Each folding arm of a spraying drone starts with a fixed inner length, which carries the arm's hinge and leads its cables into the body. Along the arm's axis from the machine's centre, it sits in two clamps with 40.06 mm bores, 10 mm thick and centred at 92 and 144 mm, each with a 3 mm locating pin from one side, level with the axis. The hinge knuckle slips over its outer end up to 245 mm and is held by M4 screws from above and below at 203 and 233 mm. A 10 mm bundle of leads runs through it, and a rubber plug, 36.8 mm across when free and 12 mm long, must stop with its nose at 136 mm. The rotor lifts with up to 143 N at 696 mm; 12,000 are needed a year.

The knuckle's screws need thread, and a 2 mm tube wall holds fewer than three turns of M4. An extruded profile solves that at little cost per piece: two lands, 8 mm wide, run inside at top and bottom and give 7 mm of thread. What remains of each land beside a screw also makes up for the wall that its hole removes.

At the outer clamp's face the moment is 143 × 0.547 = 78 N m. On a plain 40 × 2 mm tube that is 36 MPa, far below the yield of 6061-T6.

The outside is turned, since an extrusion's own tolerance is too wide for the clamps' bores. From the inner end, a 36.2 mm bore runs 52 mm deep. It clears the lands away, so the plug seals on a round wall and stops against their ends. The pin holes lie at the side, where bending hardly stresses the wall. But the outer one, at 144 mm, breaks through 8 mm beyond the plug's nose, on the wet side, and its slotted spring pin is hollow: left open, it would let water past the plug and into the body. So once that 3 mm pin is driven, and before the leads go in, neutral-curing silicone, which doesn't attack aluminium, is pressed in at its outer end until it wells out inside the tube, and is smoothed over the hole there. This closes the pin's bore, its slot and the joint round it, and must be renewed if the pin is ever drawn. The length is 161 mm, with 0.8 mm chamfers.

The part in CadQuery (millimetres):

```python
"""Stub. x runs outward along the arm's axis from the hinge, which is 259 mm from the machine's centre; z is up."""

import cadquery as cq

PIVOT_R = 259
CLAMP_R = (92, 144)
LEAD_IN = 0.8
ROOT_PIN = (3, 10)
TUBE_D, TUBE_WALL = 40, 2
TUBE_R = TUBE_D / 2
STUB_FROM, STUB_TO = -175, -14
LAND_W = 8
LAND_R = 13
PLUG_BORE = 36.2
PLUG_DEPTH = 52
KNUCKLE_SCREW_X = (-56, -26)


def landed_tube(d=TUBE_D):
    """A tube with two lands inside, which take the threads of the knuckle's screws."""
    length = STUB_TO - STUB_FROM
    section = cq.Workplane("YZ", origin=(STUB_FROM, 0, 0))
    tube = section.circle(d / 2).circle(TUBE_R - TUBE_WALL).extrude(length)
    land_h = TUBE_R - 1 - LAND_R
    land_z = LAND_R + land_h / 2
    lands = section.pushPoints([(0, land_z), (0, -land_z)]).rect(LAND_W, land_h).extrude(length)
    return tube.union(lands).edges("|X").filter(lambda edge: abs(edge.Center().y) < LAND_W).fillet(1)


bore = PLUG_BORE / 2
stub = landed_tube().edges("%CIRCLE").filter(lambda edge: edge.radius() > bore).chamfer(LEAD_IN)

plug_bore = (
    cq.Workplane("XY")
    .polyline([(STUB_FROM, 0), (STUB_FROM, bore + 0.5), (STUB_FROM + 0.5, bore), (STUB_FROM + PLUG_DEPTH, bore), (STUB_FROM + PLUG_DEPTH, 0)])
    .close()
    .revolve(360, (0, 0, 0), (1, 0, 0))
)
screw_holes = cq.Workplane("XY").pushPoints([(x, 0) for x in KNUCKLE_SCREW_X]).circle(4 / 2).extrude(TUBE_D, both=True)
pin_holes = cq.Workplane("XZ").pushPoints([(r - PIVOT_R, 0) for r in CLAMP_R]).circle(ROOT_PIN[0] / 2).extrude(TUBE_D)  # the outer one opens beyond the plug: its pin is filled and covered with silicone

result = stub.cut(plug_bore).cut(screw_holes).cut(pin_holes)
```
